This lid closes one side of a toy's gearbox and carries two swinging arms.

Datum: the box's rim, midway between the hips; y up, z outward. The rim spans x = ±68 and y = −13 to 24, rising to 27.4 within x = ±18. Screw bosses (2.3 mm): (±44.7, −10.5), (±65.5, −10.5), (±57, 21.5), (−14, 24.9).

Arm pivots at (±55, 0): 9 mm journals from z = 3.6 to 9.4, where the arms begin. Below, on an 11 mm shoulder, a lug of radius 9, 38° wide, its outer corners rounded to 0.8 mm, points away from the arm and ends at z = 3.2. Stop each arm 28° inward and 152° outward of straight down, against 1.7 N m.

Gear pins, 2 mm, end at z = 1.8: (0, 0), (±18.5, 0), (±37, 0), (9.55, 16.83), (−2.03, 11.73). The five idlers on y = 0 end at z = −3.9. The second gear, 21 mm across about (−2.03, 11.73), runs from z = −3.6 to −0.4. Fixed 3 mm axles end at z = 2.8, at (±52.46, 14.42).

A 6 × 8 × 3 mm switch must feel the right-hand lug, 10.8 mm from its hip at 156°. 200,000 a year.

The hard case is a child who forces an arm against its stop. The lug then presses with 1.7 / 0.007 = 243 N on about 7.8 mm², or 31 MPa, and ABS yields near 42. So the two stops are the ends of one block, solid for 20° at each end and cored between. The foot of the dome round it may yield sooner; force an arm on a first sample.

I mould the lid in ABS, 1.2 mm thick. Each pivot runs in a 9.2 mm bore, 5.4 mm long, on a dome 21 mm across. The dome spreads the load to three screws, with ribs toward the upper one.

Seven pins in seven round holes could jam, as two mouldings shrink differently. Three round seats of 2.15 mm place the lid. The four outer idlers' pins lie in slots 0.3 mm longer than wide, whose flanks take the tooth loads.

The axles are pressed into 2.98 mm seats. The switch is pressed into a cradle, and feels the lug through a window in the dome's wall.

The model, in CadQuery:

```python
"""Gearbox lid. A dome carries each pivot's bearing to the three screws round it, and holds the stops of its lug.
Here z counts from the toy's middle plane, so the box's rim, the brief's datum, lies at z = 27.2."""

import math
import cadquery as cq

DRAFT = 0.8
RIB = 1.3
CLEAR = 2.6
PIN_RUN = 2.15
GEAR_PIN = (2, 14)
SHAFT = 3
RUN = 0.2  # play of a moulded journal in a moulded bore
TIGHT = 0.08
SLOT = 0.3  # a slot for a pin or peg is this much longer than wide, as two mouldings never shrink quite alike
HIP_Y = 55
TUCK, RAISE = 28, 152  # its stops, inward and outward of plumb
PIVOT_D = 9
PIVOT_END = 36.6
PLATE = 15
LID = 27.2
LID_OUT = 28.4
BEARING_END = PIVOT_END - 0.3
SECOND_FROM = 23.6
BOX_END = 68
BOX_BOTTOM = -13
BOX_TOP = 24
BOX_HUMP = 27.4
BOX_SCREWS = [*[(end * x, y) for x, y in ((44.7, -10.5), (65.5, -10.5), (57, 21.5)) for end in (1, -1)], (-14, 24.9)]
MOTOR_PINION = 9
PINION = 10
SHIFT = 0.3
MODULE = 0.5
FIRST = 33
SECOND = 40
IDLER = 37
PIVOT_MODULE = 0.8
PIVOT_TEETH = 26
DOME_R, DOME_ROOF, DOME_TOP, SHOULDER_D = 9.3, 30.9, 32.2, 11
CAM_ANGLE = 19
STOP_R, STOP_ANGLE = SHOULDER_D / 2 + 0.3, 20
HOME = (6, 8, 3)
HOME_ANGLE = 156
HOME_FACE = 10.8
CROSS_AXLE = (SHAFT, 60)


def polar(at, length, angle):
    return at[0] + length * math.cos(math.radians(angle)), at[1] + length * math.sin(math.radians(angle))


def bearing(a, b):
    return math.degrees(math.atan2(b[1] - a[1], b[0] - a[0]))


def centres(module, teeth, pinion=PINION):
    """From a shifted pinion to its wheel."""
    return module * ((pinion + teeth) / 2 + SHIFT)


def meeting(a, from_a, b, from_b):
    """The point at those distances from a and b, left of the line between them."""
    d = math.dist(a, b)
    return polar(a, from_a, bearing(a, b) + math.degrees(math.acos((from_a**2 + d**2 - from_b**2) / (2 * from_a * d))))


HIPS = [(-HIP_Y, 0), (HIP_Y, 0)]
IDLERS = [(k * MODULE * IDLER, 0) for k in range(-2, 3)]
WHEEL_MOTOR = (20, 14.8)
FIRST_AT = polar(WHEEL_MOTOR, centres(MODULE, FIRST, MOTOR_PINION), 169)
SECOND_AT = meeting(IDLERS[2], centres(MODULE, IDLER), FIRST_AT, centres(MODULE, SECOND))
BOX_PINS = [*IDLERS, FIRST_AT, SECOND_AT]
CROSS = polar(HIPS[1], centres(PIVOT_MODULE, PIVOT_TEETH), 100)


def placed(shape, at):
    """Copies of a shape at the points."""
    return cq.Workplane().pushPoints(at).eachpoint(lambda loc: shape.moved(loc))


def post(d, z0, z1, at):
    """Bosses or holes, d across at z0; they narrow toward z1 by the draft."""
    h = abs(z1 - z0)
    cone = cq.Solid.makeCone(
        d / 2, d / 2 - h * math.tan(math.radians(DRAFT)), h, cq.Vector(0, 0, z0), cq.Vector(0, 0, z1 - z0)
    )
    return placed(cone, at)


def slots(d, z0, z1, at, longer=SLOT, draft=0.5):
    """Seats for pins or pegs, d wide, with a lead-in at z0. Each is drawn out along x."""
    way, taper = 0.3, (z1 - z0) * math.tan(math.radians(draft))
    slot = (
        cq.Workplane(origin=(0, 0, z0))
        .slot2D(d + 0.4 + longer, d + 0.4)
        .workplane(offset=way)
        .slot2D(d + longer, d)
        .workplane(offset=z1 - z0 - way)
        .slot2D(d - 2 * taper + longer, d - 2 * taper)
        .loft(ruled=True)
    )
    return placed(slot.val(), at)


def sector(inner, outer, start, end, z0, z1, at=(0, 0)):
    """The part of a ring between two bearings; it narrows from z0 to z1 by the draft."""
    middle = (start + end) / 2
    body = cq.Workplane(origin=(*at, z0))
    for rise in (0, z1 - z0):
        inset = abs(rise) * math.tan(math.radians(DRAFT))
        r_in, r_out = inner + inset, outer - inset
        # The ends stay parallel to their bearings as they move in
        a_in, a_out = (math.degrees(math.asin(inset / r)) for r in (r_in, r_out))
        body = (
            body.workplane(offset=rise)
            .moveTo(*polar((0, 0), r_in, start + a_in))
            .lineTo(*polar((0, 0), r_out, start + a_out))
            .threePointArc(polar((0, 0), r_out, middle), polar((0, 0), r_out, end - a_out))
            .lineTo(*polar((0, 0), r_in, end - a_in))
            .threePointArc(polar((0, 0), r_in, middle), polar((0, 0), r_in, start + a_in))
            .close()
        )
    return body.loft(ruled=True)


def bore(d, z0, z1, at, draft=0):
    """Bores with a lead-in at z0."""
    way, taper = 0.3, (z1 - z0) * math.tan(math.radians(draft))
    tool = (
        cq.Workplane("XZ")
        .polyline([(0, z0), (d / 2 + 0.2, z0), (d / 2, z0 + way), (d / 2 - taper, z1), (0, z1)])
        .close()
        .revolve(360, (0, 0, 0), (0, 1, 0))
    )
    return placed(tool.val(), at)


def side_box(z0, z1, inset=0):
    """A plate in the box's outline, from corners (x, y, radius)."""
    half = [
        (BOX_END - inset, BOX_BOTTOM + inset, 2.5 - inset),
        (BOX_END - inset, BOX_TOP - inset, 8 - inset),
        (23.2 - inset / 3, BOX_TOP - inset, 3 + inset),
        (18.5 - inset / 3, BOX_HUMP - inset, 4 - inset),
    ]
    corners = [*half, *[(-x, y, r) for x, y, r in half[::-1]]]
    plate = cq.Workplane(origin=(0, 0, z0)).polyline([c[:2] for c in corners]).close().extrude(z1 - z0)
    for x, y, radius in corners:
        plate = plate.edges(cq.selectors.NearestToPointSelector((x, y, (z0 + z1) / 2))).fillet(radius)
    return plate


def flipped(at):
    return -at[0], at[1]


# The middle of the home switch; x runs from the hip out through it
HOME_AT = cq.Plane(
    origin=(*polar(HIPS[1], HOME_FACE + HOME[0] / 2, HOME_ANGLE), LID_OUT),
    xDir=(*polar((0, 0), 1, HOME_ANGLE), 0),
    normal=(0, 0, 1),
)


def home_window():
    w, h, rise = HOME[0] + 6, 4, DOME_TOP - LID_OUT + 0.5
    wider = 2 * rise * math.tan(math.radians(1))
    return cq.Workplane(HOME_AT).rect(w, h).workplane(offset=rise).rect(w + wider, h + wider).loft(ruled=True)


crosses, upper, outer, pin_end = [CROSS, flipped(CROSS)], BOX_SCREWS[4:6], [xy for xy in IDLERS if xy[0]], PLATE + GEAR_PIN[1] + 0.15
lid = (
    side_box(LID, LID_OUT, 0.1)
    .union(post(2 * DOME_R + 2.5, LID_OUT, DOME_TOP, HIPS))
    .union(post(PIVOT_D + 3, DOME_TOP, BEARING_END, HIPS))
    .union(post(SHAFT + 2.8, LID_OUT, CROSS_AXLE[1] / 2 + 1.2, crosses))
    .union(post(4.4, LID_OUT, pin_end + 1, BOX_PINS))
)

# Bosses keep the idlers in their track; the middle one is cut back for the second gear
lid = lid.union(post(4.4, LID, SECOND_FROM, outer))
lid = lid.union(sector(1.3, 2.5, *(bearing(IDLERS[2], SECOND_AT) + a for a in (80, 280)), LID, SECOND_FROM))
for hip, screw in zip(HIPS[::-1], upper):
    lid = lid.union(
        cq.Workplane(origin=(*hip, LID_OUT))
        .transformed(rotate=(0, 0, bearing(hip, screw)))
        .pushPoints([(16, -3.2), (16, 3.2)])
        .rect(13.5, 1.1)
        .extrude(DOME_TOP - 0.4 - LID_OUT, taper=DRAFT)
    )
    for turn in (45, 135):
        lid = lid.union(
            cq.Workplane(origin=(*hip, DOME_TOP))
            .transformed(rotate=(0, 0, turn))
            .rect(2 * DOME_R + 1, 1)
            .extrude(2, taper=DRAFT)
        )

# The home switch is pressed into a cradle, and reaches the lug through a window
cradle = cq.Sketch().rect(HOME[0] + 2.2, HOME[1] + 2.2).vertices().fillet(1)
lid = (
    lid.union(cq.Workplane(HOME_AT).placeSketch(cradle).extrude(HOME[2], taper=DRAFT))
    .cut(cq.Workplane(HOME_AT).rect(HOME[0] - TIGHT, HOME[1] - TIGHT).extrude(HOME[2]))
    .cut(post(2 * DOME_R + 0.1, LID, DOME_ROOF, HIPS))
)

# The two stops are the ends of one cored block, which bears a hand that forces the arm
for end, hip in zip((-1, 1), HIPS):
    first, last = sorted(90 + end * stop for stop in (RAISE + CAM_ANGLE, 360 - TUCK - CAM_ANGLE))
    lid = lid.union(sector(STOP_R, DOME_R + 0.5, first, last, DOME_ROOF + 0.1, LID, hip))
    lid = lid.cut(sector(STOP_R + RIB, DOME_R, first + STOP_ANGLE, last - STOP_ANGLE, LID, DOME_ROOF, hip))
lid = (
    lid.cut(home_window())
    .cut(bore(PIVOT_D + RUN, DOME_ROOF, BEARING_END, HIPS, 0.5))
    .cut(bore(SHAFT - 0.02, LID, CROSS_AXLE[1] / 2 + 0.05, crosses))
)

# The three pins in the middle place the lid. The outer idlers' pins lie in slots along their row, whose flanks take the tooth loads
lid = (
    lid.cut(bore(PIN_RUN, LID, pin_end, [xy for xy in BOX_PINS if xy not in outer]))
    .cut(slots(PIN_RUN, SECOND_FROM, pin_end, outer))
    .cut(cq.Workplane(origin=(0, 0, LID)).pushPoints(BOX_SCREWS).circle(CLEAR / 2).extrude(LID_OUT - LID))
)

result = lid
```
